This is the outer side plate of a toy finger's first segment, one on each side. It forms the hinge to the fixed knuckle. Positions are (forward, up) from the knuckle pin, with up toward the palm side.

Requirements:
- Turns 70° on a 3.5 mm pin at (0, 0).
- Lies flat against a plywood cheek. Two floor tabs, 2 mm thick, come through at height 0: one 5 mm long at 11 forward, one 8.5 mm long at 26.5. A retaining band sits on these tabs 2 mm out from the cheek.
- A 2 mm bridge plate lies at heights 6.5 to 8.5 and overhangs this plate by 1.7 mm. Its rear edge is at 11.5 forward. If it slides 2 mm rearward it comes off its hooks, so this plate must block it.
- The next joint's pin is at 42 forward; stay 5 mm away from it.
- On the back side, the finger's back plates overhang this plate from height -11 down; stay clear of them.
- In abuse the tendon pulls the segment rearward onto the pin with 35 N per plate.
- Seen from outside, so it should carry colour.
- 160,000 a year.

The hinge eye is small and gets knocked, so the plate is PET sheet, which has no plies to split round a hole and is coloured right through. At 160,000 a year a steel-rule die pays for itself. The sheet is 2 mm thick, which fills the space up to the retaining band.

The pin hole is 3.8 mm, with 0.3 mm of running play, in an ear of 4.3 mm radius. The tendon pulls the segment rearward, so the pin bears mainly on the forward side of the hole, where the full plate lies behind it. The thin 2.4 mm rim at the rear carries little. Bearing pressure in abuse is 35/(3.5 x 2) = 5 MPa.

Two slots take the floor tabs with 0.2 mm of play. A lug 3.5 mm long rises to 8.2 mm just behind the bridge, about 0.2 mm from its rounded corner, so fitting the side plate locks the bridge. The plate ends at 34 mm, clear of the next joint.

The model, in FreeCAD:

```python
"""First side."""

import math

import FreeCAD as App
import Part
from FreeCAD import Vector

THIN = 2
SIDE = 2
PLAY = 0.2  # tab in slot
RUN = 0.3  # pin or rivet in a cut hole
ROUND = 1
KNUCKLE_PIN = (3.5, 5, 10.3, 22)  # diameter, collars, length over the collars, whole length
FIRST_TABS = [(11, 5), (26.5, 8.5)]
FIRST_BRIDGE = 16.5
LATCHED_LENGTH = 12
LATCH = 2
LUG = (3.5, 8.2)  # length and height of the lug that keeps the bridge on its hooks
SIDE_EAR, SIDE_DEPTH = 4.3, 9.5
FIRST_SIDE = 34


def outline(corners):
    """Plate with the given corners, rounded where a corner has a radius."""
    points = [Vector(c[0], c[1], 0) for c in corners]
    ends, arcs = [], []
    for i, corner in enumerate(corners):
        point = points[i]
        if len(corner) == 2:
            ends.append((point, point))
            arcs.append(None)
            continue
        radius = corner[2]
        back = (points[i - 1] - point).normalize()
        ahead = (points[(i + 1) % len(points)] - point).normalize()
        half = back.getAngle(ahead) / 2
        inward = (back + ahead).normalize()
        start = point + back * (radius / math.tan(half))
        end = point + ahead * (radius / math.tan(half))
        middle = point + inward * (radius / math.sin(half) - radius)
        ends.append((start, end))
        arcs.append(Part.Arc(start, middle, end).toShape())

    edges = []
    for i, arc in enumerate(arcs):
        edges.append(Part.LineSegment(ends[i - 1][1], ends[i][0]).toShape())
        if arc:
            edges.append(arc)
    return Part.Face(Part.Wire(edges)).extrude(Vector(0, 0, SIDE))


PIN_HOLE = (KNUCKLE_PIN[0] + RUN) / 2


def slot(x, y, wide, high):
    """Cutter for the slot of a tab."""
    wide, high = wide + PLAY, high + PLAY
    return Part.makeBox(wide, high, SIDE + 2, Vector(x - wide / 2, y - high / 2, -1))


def hole(x, y, radius):
    return Part.makeCylinder(radius, SIDE + 2, Vector(x, y, -1))


def latched_ends(station, latch):
    """Rear and front edge of a bridge that has slid home."""
    return [station + (latch + side * LATCHED_LENGTH) / 2 for side in (-1, 1)]


length = FIRST_SIDE
floor_tabs = FIRST_TABS
bridge_at = FIRST_BRIDGE

plate = outline([(0, SIDE_EAR), (0, -SIDE_EAR), (2.5, -SIDE_EAR, 2), (8, -SIDE_DEPTH, 3), (length - 7, -SIDE_DEPTH, 3), (length, -4, 3), (length, SIDE_EAR, 2.5)])

# half-round ear behind the plate
ear = Part.makeCylinder(SIDE_EAR, SIDE, Vector(0, 0, 0), Vector(0, 0, 1), 180)
ear.rotate(Vector(0, 0, 0), Vector(0, 0, 1), 90)

lug_front = latched_ends(bridge_at, LATCH)[0] - PLAY / 2
lug_rear = lug_front - LUG[0]
lug = outline([(lug_rear, 0), (lug_front, 0), (lug_front, LUG[1], ROUND), (lug_rear, LUG[1], ROUND)])

part = plate.fuse([ear, lug]).removeSplitter()
part = part.cut(hole(0, 0, PIN_HOLE))
for station, long in floor_tabs:
    part = part.cut(slot(station, 0, long, THIN))

result = part.removeSplitter()
Part.show(result)
```
